A warehouse robot's lift platform slides on two upright posts. This part holds the foot of one post on the steel base plate, and also takes the end stop of a swinging wheel arm.

Datum: the post's axis and the plate's top face.
- Post: 30 mm diameter, foot 4 mm above the plate. An M8 screw comes up through the plate into it.
- A 35 mm sleeve round the post rests on the part, 35 mm above the plate.
- The arm's rubber stop, 20 mm across by 28 mm fore and aft, lies at the same height, centred 33 mm outboard. It presses down with up to 4.4 kN.
- Side force on the post: 1.0 kN, 175 mm above the part's top.
- An opening in the plate begins 32 mm ahead of the axis; a 12 mm welded pad ends 25 mm behind it.
- Both posts must stand parallel to the lift screws.
- 600 a year.

The post must stand upright under a long lever, and the arm's stop needs a firm table beside it. One block does both: 72 × 50 × 35 mm, sawn from S235 flat bar, which welds readily to the plate. It reaches 47 mm outboard, so the rubber stop, which ends at 43 mm, is fully backed. Its 50 mm width meets the pad behind, for a second weld, and stays 7 mm clear of the opening ahead.

The post sits 31 mm deep. The side force gives about 1,000 × 190 = 190 N m at mid-depth, and a peak pressure of 6 × 190,000/(30 × 31²) = 40 MPa, which is low for this steel. The bore is 29.96 mm, for a press fit, with a 0.5 mm lead-in. It is finished only after welding, in line with the lift screws' seats, since welding would pull a finished bore out of true. A 13 mm hole through the 4 mm floor clears the M8 screw.

The part in CadQuery (millimetres):

```python
"""Guide socket. Its end at +x carries the rocker's forward stop."""

import cadquery as cq

BASE_Z, BASE_T = 22, 8
FLOOR = BASE_Z + BASE_T
GUIDE_D = 30
GUIDE_Z = 34
SOCKET_W, SOCKET_L, SOCKET_TOP = 50, 72, 65

SOCKET_H, SOCKET_DEEP, SOCKET_BORE = SOCKET_TOP - FLOOR, SOCKET_TOP - GUIDE_Z, GUIDE_D - 0.04  # the post is pressed in

socket = (
    cq.Workplane("XY", origin=(-SOCKET_W / 2, 0, 0))
    .box(SOCKET_L, SOCKET_W, SOCKET_H, centered=(False, True, False))
    .faces(">Z")
    .workplane(origin=(0, 0, SOCKET_H))
    .cboreHole(13, SOCKET_BORE, SOCKET_DEEP)
    .faces(">Z")
    .edges("%CIRCLE")
    .chamfer(0.5)
)

result = socket
```
